Link a caster's swivel spindle to the rocker that carries its two wheels. Heights are from the wall, distances behind the swivel axis.

The spindle has a 20 mm stub, 25 mm long, below a 28 mm collar. The collar stands on this part at 120 mm, and the stub has an M8 thread in its end.

The rocker turns about a pin that runs fore and aft, 33 mm behind the axis and 62 mm high. With its bushes it is 29.6 mm long there, and its flat top is at 95 mm. It must roll 8° each way and be stopped there by this part. Beyond 28 mm to either side it becomes thicker. A magnet block under it, 160 mm wide, has its top at 46 mm and rolls with it.

The pin is a shoulder screw: 12 mm shoulder, 40 mm long, then M10. A step pushes the rocker back with 4.2 kN. Salt spray; 60 a year.

The outline is milled from the side, from a 6061 block 44 mm wide. That width stays inside the rocker's thicker ends. The slot for the rocker is milled from below with a square end mill: a cutter from the side would leave round corners under its roof, and the rocker would meet them before 8°.

A 30 mm slot leaves the rocker 0.4 mm of play between two 10 mm legs. The slot's roof is at 98.4 mm, where the edges of the part meet the rocker's flat top at just 8°, so no separate stop is needed. The legs end at 50 mm. When the magnet rolls, its top rises to 48.9 mm beneath them.

The rear leg has a reamed 12 mm hole for the shoulder, and the front leg an M10 thread. The screw ties the legs together, so both resist a step. One leg alone would see 4.2 kN × 36.4 mm / 733 mm³ = 209 MPa, still under the yield of 6061.

The spindle's bore is 26 mm deep. An M8 screw from below pulls the collar down onto the top face.

The part in CadQuery (millimetres):

```python
"""Caster fork."""

from math import cos, radians, sin
import cadquery as cq

TAIL_ROLL = 8
LEAD = 0.5                          # lead-in chamfer of seats and spigots
CLEAR = {3: 3.4, 4: 4.5, 5: 5.5, 6: 6.6, 8: 9, 10: 11, 12: 13.5}
COUNTERBORE = {4: 8, 5: 10, 6: 11, 8: 14, 10: 17, 12: 20}
TRAIL = 33
FORK_HALF, FORK_TOP, FORK_CHIN, FORK_FOOT, FORK_GAP, FORK_CHEEK = 22, 120, 78, 50, 30, 10
ROCKER_TOP = 95
ROCKER_Z = 62
ROCKER_PIN = 12
CASTER_BEARING = (20, 42, 15)
SPINDLE_STUB = 25

FORK_ROOF = ROCKER_Z + (ROCKER_TOP - ROCKER_Z + FORK_HALF * sin(radians(TAIL_ROLL))) / cos(radians(TAIL_ROLL))      # the rocker's top meets its edges

front, back = TRAIL - FORK_GAP / 2, TRAIL + FORK_GAP / 2

fork = (
    cq.Workplane("YZ")
    .polyline([
        (-22, FORK_CHIN),
        (front - FORK_CHEEK, FORK_CHIN),
        (front - FORK_CHEEK, FORK_FOOT),
        (back + FORK_CHEEK, FORK_FOOT),
        (back + FORK_CHEEK, FORK_TOP - 10),
        (TRAIL, FORK_TOP),
        (-22, FORK_TOP),
    ])
    .close()
    .extrude(FORK_HALF, both=True)
)
fork = fork.edges("|X and <Y").fillet(6)
fork = fork.edges(cq.selectors.NearestToPointSelector((0, front - FORK_CHEEK, FORK_CHIN))).fillet(8.2)
fork = fork.edges(
    cq.selectors.NearestToPointSelector((0, back + FORK_CHEEK, FORK_TOP - 10))
    + cq.selectors.NearestToPointSelector((0, TRAIL, FORK_TOP))
).fillet(8)

fork = fork.cut(
    cq.Workplane("XY")
    .box(2 * FORK_HALF, back - front, FORK_ROOF - FORK_FOOT, centered=False)
    .translate((-FORK_HALF, front, FORK_FOOT))
)

fork = (
    fork.copyWorkplane(cq.Workplane("XY", origin=(0, 0, FORK_TOP)))
    .hole(CASTER_BEARING[0], SPINDLE_STUB + 1)
    .faces(">Z").edges("%CIRCLE").chamfer(LEAD)
)
fork = (
    fork.copyWorkplane(cq.Workplane(cq.Plane((0, 0, FORK_CHIN - 10), (1, 0, 0), (0, 0, -1))))
    .cboreHole(CLEAR[8], COUNTERBORE[8], 13, 30)
)
fork = (
    fork.copyWorkplane(cq.Workplane("ZX", origin=(0, back + FORK_CHEEK, ROCKER_Z)))
    .hole(ROCKER_PIN, FORK_CHEEK)
    .faces(">Y").edges("%CIRCLE").chamfer(LEAD)
)
fork = (
    fork.copyWorkplane(cq.Workplane("ZX", origin=(0, front, ROCKER_Z)))
    .hole(10, FORK_CHEEK)
)

result = fork
```
